- Keeps a switch cover shut at ON by hooking behind a slider's flange. A screwdriver spindle, 8 mm with flats 6 mm apart, can turn it free.
- Datum: spindle axis and the cover's inner face; "right" is away from the hinge.
- It swings in a 5.5 mm space between the cover and a backing plate that ends 37 mm right. Three 8 mm spacers cross this space: 19.5 mm up; 30 right and 19.5 up; 30 right and 28.5 down.
- Flange: 3 mm thick, front face 16.5 mm behind the cover, top edge 27.7 mm below the axis. Its end moves from 39 mm right at OFF to 122 mm at ON. The catch must be free only in the last 18 mm before OFF.
- A return spring pulls upward, 18 mm left of the axis, on a peg whose 3 mm tail is riveted into the catch.
- A fuse clip's steel cap, live at ON, spans 54 to 90 mm right. Its lower front edge is rounded to 10 mm about a line 52 mm behind the cover and 19.5 mm above the axis.
- 100 N at the cover's edge gives 100 × 400 / 320 = 125 N here.
- The cover must also shut with the flange in place.
- 400 a year.

The flange is well behind the cover, so the catch is a flat plate with one leg bent back to it. The leg starts 57 mm right of the axis, 18 mm beyond the flange's end at OFF, which sets the release point. Its hook overlaps the flange by 6.3 mm and sits 1.5 mm behind it.

The hook's rear edge slopes at about 29° to the closing motion, so the flange lifts it as the cover shuts.

The leg's upper rear corner is cut off at 45° to stay away from the live fuse clip. This leaves 25.7 mm of air at rest, and about 14 mm while a screwdriver holds the catch fully free.

The spacers serve as stops. A finger on the plate rests against the lower one; after 15° the plate's top edge meets an upper one, with the hook clear of the flange.

Under 125 N the plate bends where its backing ends: 125 × 21.5 / 31.5 = 85 MPa. The low hook adds twist, so I use 3 mm S355. Laser cutting and one bend need no special tooling for 400 a year.

The hole has flats 6.2 mm apart, so the spindle turns the catch without a separate key.

The part in CadQuery (millimetres):

```python
"""Catch. The spindle's axis is z, x is right and y is up.
z = 0 is the plate's rear face, 5 mm behind the cover's inner face; z points to the cover.
"""

import cadquery as cq

PLATE = 3
PIN = 8
PEG_TAIL = 3
CATCH_PEG = -18


def patch(xs, ys, r):
    """Plate over the given spans with rounded corners."""
    return (
        cq.Workplane("XY")
        .center(sum(xs) / 2, sum(ys) / 2)
        .rect(xs[1] - xs[0], ys[1] - ys[0])
        .extrude(PLATE)
        .edges("|Z")
        .fillet(r)
    )


# at ON its hook lies behind the slider's flange; its slope rides over that as the cover shuts
hook = (
    cq.Workplane("XZ", origin=(0, 7, 0))
    .moveTo(44, 0)
    .lineTo(60 - 2 * PLATE, 0)
    .tangentArcPoint((60 - PLATE, -PLATE), relative=False)
    .lineTo(60 - PLATE, -36)
    .lineTo(60, -36)
    .lineTo(60, -PLATE)
    .tangentArcPoint((60 - 2 * PLATE, PLATE), relative=False)
    .lineTo(44, PLATE)
    .close()
    .extrude(41)
)
outline = (
    cq.Workplane("YZ")
    .polyline([(7, PLATE), (-14, PLATE), (-14, -16), (-34, -16), (-34, -18), (-24, -36), (-20, -36), (7, -9)])
    .close()
    .extrude(60)
)
pin_hole = (
    cq.Workplane("XY")
    .circle(PIN / 2 + 0.1)
    .extrude(PLATE)
    .intersect(cq.Workplane("XY").rect(10, 6.2).extrude(PLATE))
)
peg_hole = cq.Workplane("XY").center(CATCH_PEG, 0).circle((PEG_TAIL + 0.1) / 2).extrude(PLATE)

result = (
    hook.intersect(outline)
    .union(patch((CATCH_PEG - 7, 50), (-14, 7), 3))
    .union(patch((34, 41), (-34, 0), 2))
    .cut(pin_hole)
    .cut(peg_hole)
)
```
